- Crosses a launcher's frame and stops its throwing arm.
- Datum: middle of the frame; x to the left, in mm.
- Left cheek: x 22.5 to 27.5, with a 5.2 square hole through it.
- Right cheek: x -22.5 to -27.5. Its hole is 3.8 x 5.2 for the first 3, then opens to 5.2 x 5.2 for the outer 2, which leaves a ledge on two sides.
- Nothing may stand out beyond the cheeks.
- Load: blows of 49 N from a foam pad, 16 wide, at the middle. They act along the 5.2 side of the narrow hole.
- Goes in from the left after the arm is fitted, and must come out again for repair without damage.
- The frame is printed plastic, so hole sizes vary by a tenth or two.
- Two a year.

Between the cheeks the bar is a 45 mm beam. The blow bends it with 24.5 N x 18.5 mm = 453 N mm. A 5 mm square has a section modulus of 20.8 mm³, so the stress is 22 MPa, about half of what sintered PA12 bears. Nylon also takes repeated knocks and can spring, which the fastening needs.

A plain press fit won't hold in printed holes, so the right end snaps in. It narrows to 3.6 mm and is slit 1.6 mm wide and 7.5 mm deep. The two prongs carry 0.45 mm barbs that catch behind the ledge, with 0.2 mm to spare for print error. Pinching the prongs frees the bar.

The slit divides the width, not the depth, so both prongs meet the blow at their full 5 mm. A shoulder stops the bar on the right cheek, where it ends flush when pushed home. But the 0.2 mm to spare at the barbs lets it slide back, and a bar of 55 mm, flush on both sides, would then stand 0.2 mm out of the left cheek, which the brief forbids. So the bar is 54.5 mm long and its left end lies at x 27, 0.5 mm inside the cheek; that covers the slide and leaves 0.3 mm for print error. A blunt 4 mm rod pushes it home, since a finger stops at the cheek. The left end is chamfered.

The model, in CadQuery:

```python
"""Stop bar. Goes in from the left and snaps into the right cheek; pinching its prongs frees it."""

import cadquery as cq

PLAY = 0.2  # printed pieces that push together
SNAP_ROOM = 0.2  # a stiff piece can be pushed that far past its barbs
LEAD_IN = 0.4
FRAME_X = 27.5
CHEEK_T = 5
CHEEK_X = FRAME_X - CHEEK_T
BAR = 5
END_ROOM = 0.5  # the left end lies that far inside its cheek, since the bar can slide back by SNAP_ROOM
TENON_W, TENON_L, TENON_SLIT, TENON_BARB = 3.6, 3, (1.6, 7.5), 0.45  # the bars' split right ends; a print can't hold a plain press fit

half, tenon, catch = BAR / 2, TENON_W / 2, -CHEEK_X - TENON_L - SNAP_ROOM

slit = (
    cq.Workplane("XY")
    .center(-FRAME_X, 0)
    .slot2D(2 * TENON_SLIT[1], TENON_SLIT[0])
    .extrude(half, both=True)
)
bar = (
    cq.Workplane("XY")
    .polyline([
        (FRAME_X - END_ROOM, 0),
        (FRAME_X - END_ROOM, half),
        (-CHEEK_X, half),
        (-CHEEK_X, tenon),
        (catch, tenon),
        (catch, tenon + TENON_BARB),
        (catch - LEAD_IN, tenon + TENON_BARB),
        (-FRAME_X, tenon - PLAY),
        (-FRAME_X, 0),
    ])
    .mirrorX()
    .extrude(half, both=True)
    .cut(slit)
    .faces(">X")
    .edges()
    .chamfer(LEAD_IN)
)

result = bar
```
